A robot vacuum's fan blows down into two walled rooms, one each side, and out through floor vents. Each room needs a filling that muffles the fan and still lets the air through.

- Left room, in mm from the robot's centre (x forward, y left): corners (−48.5, 84), (−85, 37), (−119.5, 39), (−119.5, 49.5), (−96, 88), each rounded to 3 mm. The right room is its mirror image.
- The vents' roofs form the floor at z 15.7. The ceiling, where air enters through one opening, is at z 26.5.
- Air: 3 L/s per room, already filtered.
- It must go in by hand without trimming.
- Glue on the vents' roofs, between their slits, holds it down when the robot is turned over.
- 100,000 a year.

Foam cut from flat sheet with a steel-rule die suits a flat, irregular room. The sides are straight through the thickness, so the same piece turned over fits the mirrored room. One die therefore makes all 100,000.

The outline is 0.3 mm inside the room's walls: loose enough to drop in, with little air slipping round the edge.

The room is 10.8 mm high and the foam is 6 mm. The 4.8 mm left above lets air from the single opening spread before it enters. Over about 2,100 mm², 3 L/s enters at only 1.4 m/s; it leaves faster, through about 460 mm² of slits in the vents' roofs. Foam filling the full height would leave no such space, and most air would pass under the opening.

The foam's resistance to air is not known and must be measured with the fan.

CAD program (CadQuery, mm):

```python
"""Exhaust foam. x and y are the robot's; z 0 is the foam's underside, which lies on the vents' roofs at the robot's z 15.7."""

import cadquery as cq

EXHAUST, EXHAUST_T = [(-48.5, 84), (-85, 37), (-119.5, 39), (-119.5, 49.5), (-96, 88)], 6  # the walled room over the left vents

foam = (
    cq.Workplane("XY")
    .polyline(EXHAUST)
    .close()
    .offset2D(-0.3, "intersection")
    .extrude(EXHAUST_T)
    .edges("|Z")
    .fillet(3 - 0.3)
)

result = foam
```
